Both radio antennas of a quadcopter, and the small receiver for one of them, need a home at its tail. Two 6 mm posts, 30 mm tall, stand 44 mm apart between a lower and an upper plate. The lower plate ends 5 mm behind the posts' line. The part goes on from above, before the upper plate, and should need no screws into the frame.

- The video antenna is 190 mm long and leans back at 50° above the horizontal. Its SMA socket has a flange of 16.5 by 6.5 mm, with two 2.2 mm tapping screws 12.2 mm apart. Behind the flange is a tail 4 mm thick and 6 mm long, with its lead coming from the front. A spanner tightens its nut.
- The T antenna lies crosswise, 144 mm long, with a 4.4 mm hub 33 mm long. Its thin lead goes to the receiver.
- The receiver is 18 by 11 by 3.5 mm, with its lead coming from the front.

It must not shield radio. We build 300 a year.

A box with a sloping back does all three jobs. I print it in PA12 powder: it lets radio through, needs no mould, and allows sleeves and clips in one piece.

The box is 33 mm wide with 2 mm walls, and open to the front for the receiver and its lead. A foot under its front edge rests on the lower plate. On each side a sleeve with a 5.9 mm bore and a 1 mm slit springs onto a 6 mm post, so no screws are needed.

The back slopes so that a socket square to it points up at 50°. Two bosses on its inside thicken the wall to 6 mm, with 1.75 mm pilot holes. The flange screws bite there and take the torque of the antenna's nut.

Two ears under the floor hold the T antenna's hub in 4.8 mm holes. Each has a 1.6 mm slit below, which lets the antenna's lead pass as the hub slides in. A 5 mm hole in the floor takes its lead. The hub is 0.4 mm loose in the ears, so a drop of epoxy at each keeps it from sliding out and pulling on its lead. Double-sided tape holds the receiver to the floor.

The model, in OpenSCAD:

```openscad
/*
Tail holder. Carries both antennas and houses the receiver; open toward the nose.

The nose points to +y. The origin is on the ground under the quadcopter's middle:
the lower plate's top is at z = 18.2 and the posts' line at y = -173.
*/

$fn = 96;

PLATE_T = 3;
ARM_T = 10;
POST_D = 6;
Z_BOTTOM = 2.2;  // the quadcopter stands on M4 button heads of this height
Z_ARM = Z_BOTTOM + PLATE_T;
Z_ARM_TOP = Z_ARM + ARM_T;
Z_DECK = Z_ARM_TOP + PLATE_T;
END_POST = [22, 173];
TAIL_HALF = 16.5;
TAIL_FRONT = -168;
TAIL_REAR = -196;
TAIL_LOW = 20.5;
TAIL_EAVE = 32;
TAIL_TOP = 46;
WALL = 2;
SLEEVE_D = 10;
SLEEVE_FROM = 22;
SLEEVE_TO = 44.5;
SLEEVE_GRIP = 0.1;
SLEEVE_SLIT = 1;
SLEEVE_WEB = 3;
ANTENNA_LEAN = 50;  // above the horizontal
SMA_UP = 11;  // up the slope from the eave
SMA_SCREWS = 12.2;
SMA_HOLE = 4.6;
BOSS_D = 5.5;
BOSS_H = 6;
BOSS_PILOT = 1.75;
DIPOLE_Y = -189;
DIPOLE_Z = 17.6;
EAR_D = 8;
EAR_W = 3.5;
EAR_HOLE = 4.8;
EAR_SLIT = 1.6;
EPS = 0.01;

SMA_HOLES = [SMA_SCREWS / 2, -SMA_SCREWS / 2];
ridge = TAIL_REAR + (TAIL_TOP - TAIL_EAVE) * tan(ANTENNA_LEAN);

// Extrudes a section drawn in y and z along x, centred on x = 0.
module along_x(width) {
    rotate([90, 0, 90])
        linear_extrude(width, center = true)
            children();
}

// Puts z = 0 on the slope's outside, with z pointing out along the antenna.
module at_sma() {
    translate([0, TAIL_REAR + SMA_UP * sin(ANTENNA_LEAN), TAIL_EAVE + SMA_UP * cos(ANTENNA_LEAN)])
        rotate([90 - ANTENNA_LEAN, 0, 0])
            children();
}

// The section of a sleeve round a post, on a web of this length toward -x; its slit points this many degrees from +x.
module sleeve(outside, web, slit) {
    difference() {
        union() {
            circle(d = outside);
            translate([-web, -SLEEVE_WEB / 2])
                square([web, SLEEVE_WEB]);
        }
        circle(d = POST_D - SLEEVE_GRIP);
        rotate(slit)
            translate([0, -SLEEVE_SLIT / 2])
                square([outside, SLEEVE_SLIT]);
    }
}

module tail_profile(front) {
    polygon([
        [front, TAIL_LOW],
        [front, TAIL_TOP],
        [ridge, TAIL_TOP],
        [TAIL_REAR, TAIL_EAVE],
        [TAIL_REAR, TAIL_LOW]
    ]);
}

module shell() {
    difference() {
        along_x(2 * TAIL_HALF)
            tail_profile(TAIL_FRONT);
        along_x(2 * (TAIL_HALF - WALL))
            offset(delta = -WALL)
                tail_profile(TAIL_FRONT + WALL + 1);
    }
}

module ear() {
    along_x(EAR_W)
        difference() {
            union() {
                circle(d = EAR_D);
                translate([-EAR_D / 2, 0])
                    square([EAR_D, EAR_D / 2]);
            }
            circle(d = EAR_HOLE);
            translate([-EAR_SLIT / 2, -EAR_D])
                square([EAR_SLIT, EAR_D]);  // lets the antenna's lead pass
        }
}

difference() {
    union() {
        shell();
        translate([-TAIL_HALF, TAIL_FRONT - 10, Z_DECK])
            cube([2 * TAIL_HALF, 10, TAIL_LOW - Z_DECK + WALL / 2]);
        for (side = [0, 1])
            mirror([side, 0, 0]) {
                translate([END_POST[0], -END_POST[1], SLEEVE_FROM])
                    linear_extrude(SLEEVE_TO - SLEEVE_FROM)
                        sleeve(SLEEVE_D, END_POST[0] - TAIL_HALF + 1, 90);
                translate([TAIL_HALF - EAR_W / 2, DIPOLE_Y, DIPOLE_Z])
                    ear();
            }
        at_sma()
            for (x = SMA_HOLES)  // the flange's screws take the torque of the antenna's nut
                translate([x, 0, -BOSS_H])
                    cylinder(d = BOSS_D, h = BOSS_H - WALL / 2);
    }
    at_sma() {
        cylinder(d = SMA_HOLE, h = 2 * WALL + 1, center = true);
        for (x = SMA_HOLES)
            translate([x, 0, -BOSS_H - EPS])
                cylinder(d = BOSS_PILOT, h = BOSS_H + 2 * EPS);
    }
    translate([0, DIPOLE_Y, TAIL_LOW])  // for the T antenna's lead
        cylinder(r = 2.5, h = 2 * WALL + 1, center = true);
}
```
